Our clockwise propeller blade is solid glass-filled nylon, too thick to fill without voids in one go. We want an inner core, over which the blade's skin is then moulded in the same nylon.

Sizes of the finished blade, by distance from the rotor's axis (chord, thickness, pitch):
- 70 mm: 42, 11, 4°
- 200 mm: 78, 8.6, 12.8°
- 380 mm: 55, 5.6, 9.1°
- 460 mm: 44, 4.1, 7.6°
- 546 mm: tip

It hangs on a 14 mm steel bush at 40 mm, in a round eye of 20 mm radius, 11.3 mm thick, between flat washers. The blade swings on that bush. At 3,600 rpm it pulls on it with an estimated 6.5 kN. The core must not shift while the skin is injected. 8,000 a year.

Splitting the thickness is the whole purpose, so the core takes about 40 % of it and leaves about 30 % for the skin on each face. At the eye that means a plate 4.5 mm thick. It is injection moulded in PA6-GF30, the skin's own material, so that the two can bond.

The core follows the blade's twist out to 460 mm. Beyond that the blade is about 4 mm thick or less and fills by itself. It covers the chord from 7 to 68 %, where the section is thick.

Round the bush stands a 20 mm sleeve over the full 11.3 mm, reamed to 14.1 mm, so the bearing surface is one sound piece. The pull makes 6,500 N / (14 × 11.3 mm) = 41 MPa on it. Sixty 3 mm pips, four every 25 mm from 100 to 450 mm, reach the blade's surface on both faces and centre the core in the second mould. With pips at 200 and 380 mm alone, the last 80 mm would stand free, about 30 mm wide and 1.9 mm thick (I = 17 mm⁴, E = 9,000 MPa). If the melt pressed just 0.02 bar harder on one face, the end would bend by 0.06 N/mm × (80 mm)⁴ / (8 × 9,000 × 17) = 2 mm, and the skin there is only 1.2 mm thick. With rows every 50 mm, 0.5 bar could still bend that part by 0.8 mm. With rows every 25 mm, even 5 bar bends it, though it merely rests on its pips, by at most 5 × 15 N/mm × (25 mm)⁴ / (384 × 9,000 × 17) = 0.5 mm. The eye's inner end is flat for the gate.

The model, in CadQuery:

```python
"""Spar CW, the core of the clockwise blade. The origin is the middle of the eye, on the bush's axis, 40 mm from the rotor's; x runs out along the blade, z up."""

import math
import cadquery as cq

SIDES = (1, -1)
DRAFT = 1.5
BLADE_BOLT = 40
SPACER_H = 13
BUSH_D = 14
BLADE_WASHER_T = 0.5
WAVE_GAP = 0.7
ROOT_R, ROOT_T = 20, SPACER_H - 2 * BLADE_WASHER_T - WAVE_GAP
PROP_D = 1092
BLADE = [(52, 18, -18, 10.8, 0, 0, 0), (70, 19, -23, 11, 4, 0, 0), (97, 23, -38, 10, 12, 1.5, 1), (135, 28, -52, 9.5, 14, 3, 2),
         (200, 28, -50, 8.6, 12.8, 3.2, 2.5), (290, 24, -43, 7.2, 10.8, 3, 3.5), (380, 20, -35, 5.6, 9.1, 2.5, 4.5), (460, 16, -28, 4.1, 7.6, 2, 5.5),
         (515, 12, -23, 2.9, 6.8, 1.2, 7), (PROP_D / 2, 3, -17, 1.8, 6, 0.5, 12)]
BLADE_EDGE = 0.8  # the trailing edge is rounded off at this thickness, so that it fills
SPAR, SPAR_SHARE, SPAR_COVER, SLEEVE_D = BLADE[:8], 0.4, 3.5, 20
SPAR_SECTION = (SPAR_SHARE, (0.07, 0.68), 0.5)  # share of the thickness, stretch of the chord, bluntness of the edges
PIP_D, PIP_ROWS, PIP_CHORD = 3, range(100, 451, 25), (0.2, 0.55)  # pips centre the spar in the second mould, in rows at these radii
Z = cq.Vector(0, 0, 1)


def sin(angle):
    return math.sin(math.radians(angle))


def cos(angle):
    return math.cos(math.radians(angle))


def tan(angle):
    return math.tan(math.radians(angle))


def both_ends(half):
    return [*half, *[(x, -y) for x, y in half[::-1]]]


def blade_row(r):
    """The blade's section at any radius, between two rows of the table."""
    a, b = next((a, b) for a, b in zip(BLADE, BLADE[1:]) if a[0] <= r <= b[0])
    return [u + (v - u) * (r - a[0]) / (b[0] - a[0]) for u, v in zip(a, b)]


def mean_line(row, s):
    """The point of an aerofoil's mean line at a share s of its chord."""
    r, lead, trail, _, angle, camber, rise = row
    y = lead + (trail - lead) * s
    return cq.Vector(r - BLADE_BOLT, y, rise + y * tan(angle) + 4 * camber * s * (1 - s))


def blade_faces(row, share=1, chord=(0, 1), blunt=0):
    """The upper and the lower line of one aerofoil, or of the spar inside it, each from its leading to its trailing edge."""
    half, lines = share * row[3] / 2, []
    for side in SIDES:
        points = []
        for k in range(13):
            s = chord[0] + (chord[1] - chord[0]) * (1 - cos(15 * k)) / 2
            height = half * sin(15 * min(k, 12 - k)) ** (1 - blunt) * (1.5 - 1.6 * s + 0.5 * s ** 2)
            points.append(mean_line(row, s) + Z * (side * max(height, BLADE_EDGE / 2) if 0 < k < 12 else 0))
        lines.append(cq.Edge.makeSpline(points, parameters=list(range(13))))
    return lines


ROOT_FLAT, ROOT_REACH, GATE_FLAT = 16, 50, 0.5 - ROOT_R


def blade_root(share, cover):
    """A solid eye, which runs out as a wedge into the aerofoil."""
    r, half, point = ROOT_R - cover, share * ROOT_T / 2, 6 - cover
    flat = GATE_FLAT + cover
    corner = math.degrees(math.acos(flat / r))
    middle = (90 + corner) / 2
    edge = [(-r, half), (ROOT_FLAT, half), (ROOT_REACH, share)]
    wedge = cq.Workplane("XZ").polyline(both_ends(edge)).close().extrude(r, both=True)
    return (
        cq.Workplane("XY")
        .moveTo(flat, -r * sin(corner))
        .threePointArc((r * cos(middle), -r * sin(middle)), (0, -r))
        .lineTo(ROOT_FLAT + 6, -r)
        .lineTo(ROOT_REACH, -point)
        .lineTo(ROOT_REACH, point)
        .lineTo(ROOT_FLAT, r)
        .lineTo(0, r)
        .threePointArc((r * cos(middle), r * sin(middle)), (flat, r * sin(corner)))
        .close()
        .extrude(half, both=True, taper=DRAFT)
        .intersect(wedge)
    )


def spar_eye():
    sleeve = cq.Workplane("XY").circle(SLEEVE_D / 2).extrude(ROOT_T / 2, both=True, taper=DRAFT)
    return blade_root(SPAR_SHARE, SPAR_COVER).union(sleeve)


def spar_pips():
    """Pins through the spar, cut off at the blade's surface."""
    points = [mean_line(blade_row(r), s) for r in PIP_ROWS for s in PIP_CHORD]
    return cq.Workplane("XY").pushPoints(points).cylinder(ROOT_T, PIP_D / 2).intersect(aerofoil())


def aerofoil():
    return cq.Solid.makeLoft([cq.Wire.assembleEdges(blade_faces(row)) for row in BLADE])


def spar_body():
    core = cq.Solid.makeLoft([cq.Wire.assembleEdges(blade_faces(row, *SPAR_SECTION)) for row in SPAR], True)
    return cq.Workplane(obj=core).union(spar_eye())


def make_spar_ccw():
    bore = cq.Workplane("XY").circle((BUSH_D + 0.1) / 2).extrude(ROOT_T, both=True)
    return spar_body().union(spar_pips()).cut(bore)


result = make_spar_ccw().mirror("XZ")
```
